A slot-in disc drive has to sit right behind the slot of a control panel, and this part holds it there. The panel is 2 mm aluminium and leans back 14°. No fixing may show on its front.

Take u across from the panel's middle, v up along it, with its lower edge at v = 7 and the slot's middle at v = 31, and depth from its back face. The drive is 128 mm wide, from v = 18 to 34 and from 0.5 to 130.5 mm deep, and weighs 200 g. It has M3 threads in both sides at v = 24, 25 and 80 mm deep. It goes in from behind and must come out again for repair. A socket plate, 2 mm thick, covers the panel's back from u = -60 to 60 and v = 36 to 66; stay off it. Users push discs in by hand. It is dry in there, and warm. Yearly need: 200.

The drive's weight is a small load: 0.2 kg centred 65 mm behind the panel gives 0.13 N m. A hard push on a disc, say 50 N, acts 18 mm above the foot's middle and adds 0.9 N m. Together they pull at the foot's upper edge with about 0.5 MPa, even without the cheeks' help; a structural adhesive holds several times that. What matters is a broad foot, since only adhesive leaves the panel's front clean. The foot is 134 mm wide and almost 10 mm high, and the floor tapers from it to 2.8 mm.

Two 3 mm cheeks hold the drive's sides with 0.2 mm of play. They rise to v = 44 at the panel, where they add bonded length, and pass 4 mm outside the socket plate. The top and rear are open, so the drive slides in from behind. Four 3.4 mm holes take its M3 screws. The cradle is 90 mm deep, enough to reach the rear screws; the drive's last 40 mm overhang.

Two hundred a year don't pay for a mould, so it is printed in ABS. It stands on its foot, and from there every wall gets thinner or lower, so it needs no support.

The part in build123d (millimetres):

```python
"""Drive cradle."""

from functools import cache
from math import acos, sin, tan
from build123d import *

COVER_WALL = 3
DRIVE = (128, 18, 34, 130)
DRIVE_SCREWS = [(24, -30), (24, -85)]
CUT = Mode.SUBTRACT
X, Y, Z = Vector(1, 0, 0), Vector(0, 1, 0), Vector(0, 0, 1)


def corner_edges(corners, closed=True):
    """Lines through corners (u, v) or (u, v, radius), with those corners rounded."""
    points, runs = [Vector(*c[:2]) for c in corners], []
    for k, (corner, p) in enumerate(zip(corners, points)):
        radius = corner[2] if len(corner) > 2 else 0
        if radius:
            a, b = (points[k - 1] - p).normalized(), (points[(k + 1) % len(points)] - p).normalized()
            half = acos(a.dot(b)) / 2
            runs.append((p + a * (radius / tan(half)), p + (a + b).normalized() * (radius / sin(half) - radius), p + b * (radius / tan(half))))
        else:
            runs.append((p,))
    edges = []
    for k, run in enumerate(runs):
        edges += [Edge.make_three_point_arc(*run)] if len(run) > 1 else []
        ahead = runs[(k + 1) % len(runs)][0]
        if (closed or k + 1 < len(runs)) and (ahead - run[-1]).length > 1e-5:
            edges.append(Edge.make_line(run[-1], ahead))
    return edges


def outline(*corners):
    turn = sum(a[0] * b[1] - b[0] * a[1] for a, b in zip(corners, corners[1:] + corners[:1]))
    return Face(Wire(corner_edges(corners if turn > 0 else corners[::-1])))


def rounded(u0, u1, v0, v1, radius=0):
    return outline((u0, v0, radius), (u1, v0, radius), (u1, v1, radius), (u0, v1, radius))


def across(axis, at):
    return {"x": Plane.YZ.offset(at), "y": Plane.XZ.offset(-at), "z": Plane.XY.offset(at)}[axis]


def pad(sketch, axis, start, end, mode=Mode.ADD, taper=0):
    way = {"x": X, "y": Y, "z": Z}[axis] * (1 if end > start else -1)
    face = across(axis, start) * sketch
    extrude(face if face.normal_at().dot(way) > 0 else -face, amount=abs(end - start), dir=way, taper=taper, mode=mode)


def block(x0, x1, y0, y1, z0, z1, mode=Mode.ADD):
    pad(rounded(x0, x1, y0, y1), "z", z0, z1, mode)


def rods(d, axis, start, end, *places, mode=Mode.ADD):
    way = {"x": X, "y": Y, "z": Z}[axis] * (1 if end > start else -1)
    add([Solid.make_cylinder(d / 2, abs(end - start), Plane(across(axis, start).from_local_coords(p), z_dir=way)) for p in places or [(0, 0)]], mode=mode)


def holes(d, axis, start, end, *places):
    rods(d, axis, start, end, *places, mode=CUT)


@cache
def make_drive_cradle():
    """x is u and y is v; the foot is bonded to the panel's back at z = -5, and depth runs from there toward -z."""
    width, low, high, _ = DRIVE
    half, face = width / 2 + 0.2, -COVER_WALL - 2
    with BuildPart() as cradle:
        pad(outline((8, face), (8, face - 6), (low - 3, face - 20), (low - 3, -95), (high - 4, -95, 4), (high + 10, face - 10), (high + 10, face)), "x", -half - 3, half + 3)
        block(-half, half, low - 0.2, 60, -100, 0, CUT)
        holes(3.4, "x", -half - 3, half + 3, *DRIVE_SCREWS)
    return cradle.part


result = make_drive_cradle()
```
